In a robot's welding torch, a copper neck plugs into a brass coupling by a tapered cone. Your part pulls the cone home and keeps it there, since 350 A crosses that taper.

Take the coupling's front end as zero, with + toward the weld. The coupling carries an outside thread, M28 × 1.5, from −15 to 0. The cone is soldered to the neck; its flat front face is 21.9 mm across and stands at +3 when seated. The neck ahead of it is 18 mm. An insulating sleeve starts at +6.3.

Behind the thread, fixed insulation begins at −16.5. An insulating jacket is bonded over your part and takes the spanner; to keep its wall sound, stay within 33 mm outside diameter.

The joint gets warm and is undone whenever a bent neck is changed. The part is live. One per torch, 1,500 torches a year.

A cap with a hole does the job: threaded skirt behind, thin floor in front. The floor is 3 mm thick with an 18.6 mm hole. It passes the neck with 0.3 mm a side and catches the cone's front face on a narrow ring. Since the soldered cone can't pass the hole, the nut goes on the neck before soldering.

The skirt has 13 mm of M28 × 1.5 thread. In front of it a 4 mm relief, 28.4 mm across, lets the threading tool run out. When the cone is seated, 3 mm remains between the coupling's end and the floor, so the nut always tightens on the cone and never on the coupling.

Outside it is a plain 32 mm cylinder, 20 mm long, because the jacket brings the spanner flats. That leaves 2 mm outside the thread. Brass C360 turns and threads cleanly from bar, and warms and expands like the coupling.

The part in CadQuery (millimetres):

```python
"""Coupling nut. z runs toward the weld, and the coupling's front end lies at z = 238."""

import cadquery as cq

LEAD = 0.5  # lead-in chamfer
BORE_LEAD = 0.2
NUT_D, NUT_THREAD, NUT_START, NUT_END = 32, 28, 224, 244
CONE_END = 241
NECK_D = 18

NUT_R = NUT_D / 2
THREAD_R = NUT_THREAD / 2
BORE_R = (NECK_D + 0.6) / 2
RELIEF_D, RELIEF_START, RELIEF_END = NUT_THREAD + 0.4, CONE_END - 4, CONE_END

# (radius, height) points, up the outside and back down the bore
COUPLING_NUT = [
    (NUT_R - LEAD, NUT_START),
    (NUT_R, NUT_START + LEAD),
    (NUT_R, NUT_END - LEAD),
    (NUT_R - LEAD, NUT_END),
    (BORE_R + BORE_LEAD, NUT_END),
    (BORE_R, NUT_END - BORE_LEAD),
    (BORE_R, CONE_END + BORE_LEAD),
    (BORE_R + BORE_LEAD, CONE_END),
    (THREAD_R, CONE_END),
    (THREAD_R, NUT_START + BORE_LEAD),
    (THREAD_R + BORE_LEAD, NUT_START),
]


def make_coupling_nut():
    relief = (
        cq.Workplane("XY", origin=(0, 0, RELIEF_START))
        .circle(RELIEF_D / 2)
        .extrude(RELIEF_END - RELIEF_START)
    )
    return (
        cq.Workplane("XZ")
        .polyline(COUPLING_NUT)
        .close()
        .revolve(360, (0, 0, 0), (0, 1, 0))
        .cut(relief)
    )


result = make_coupling_nut()
```
